Where a toy's 3 mm leash cable enters a housing, it mustn't kink or chafe on the edge, and each toy has two such places, so 200,000 a year. The wall is 1.5 mm thick and split through the middle of a 5.6 mm hole, so the part is laid in before the halves close. Inside, a cable clamp that takes all the pull starts 4 mm from the wall's outer face; outside there's free room, but children handle it.

The hole opens at a seam, so the collar needs no snap: a 5.5 mm neck lies in it, with a wider shoulder on either side to keep it there. The inner foot is 8 mm across and ends 3.3 mm from the outer face, short of the clamp. The neck is 2 mm long for a 1.5 mm wall, so the shoulders don't have to be squeezed in.

Outside, a 7 mm stem and a 15 mm bead carry the cable 5 mm out, and the bead's rounded edge is what fingers meet. Since the clamp takes the pull, the collar only has to guide the cable, so it's moulded in soft TPE. The bead is too thick to bend with the cable, which would fold over a square edge at the end of the bore when it's pulled sideways. So that outer mouth is flared to a 4.5 mm radius, the usual one and a half times the cable's diameter; the 2 mm that a 9.5 mm bead has room for would be less than half of that. The flare is 3.1 + 2 × 4.5 = 12.1 mm across, so the bead is 15 mm, for which there's room outside; the flare's depth of 4.5 mm fits in the 5 mm that stand out from the wall. The bore is 3.1 mm, and the collar is threaded on before the cable's ends are connected.

CAD program (OpenSCAD, mm):

```openscad
// Cord collar. Threaded on each end of the leash, against kinks. Its neck lies in the seam of the shells, whose outside is z = 0.

$fn = 96;

WALL = 1.5;
LEASH_D = 3;
COLLAR_D = 15;
COLLAR_STEM = 7;
COLLAR_NECK = 5.5;
COLLAR_BEAD = [2.6, 5];
COLLAR_FOOT = -3.3;
COLLAR_FLARE = 1.5 * LEASH_D;  // radius of the outer mouth, over which the leash bends
ROUNDING = 1;

bore = LEASH_D / 2 + 0.05;
neck = COLLAR_NECK / 2;
stem = COLLAR_STEM / 2;
rim = COLLAR_D / 2;
inner = -WALL - 0.4;
low = COLLAR_BEAD[0];
high = COLLAR_BEAD[1];

// Points of a quarter circle, counterclockwise from the angle start
function quarter(centre, r, start) =
    let (steps = $fn / 4)
    [for (i = [0 : steps]) centre + r * [cos(start + 90 * i / steps), sin(start + 90 * i / steps)]];

module half() {
    polygon(concat(
        [[bore, COLLAR_FOOT], [4, COLLAR_FOOT], [4, inner], [neck, inner], [neck, 0.1], [stem, 0.1], [stem, low]],
        quarter([rim - ROUNDING, low + ROUNDING], ROUNDING, -90),
        quarter([rim - ROUNDING, high - ROUNDING], ROUNDING, 0),
        quarter([bore + COLLAR_FLARE, high - COLLAR_FLARE], COLLAR_FLARE, 90)
    ));
}

rotate_extrude() half();
```
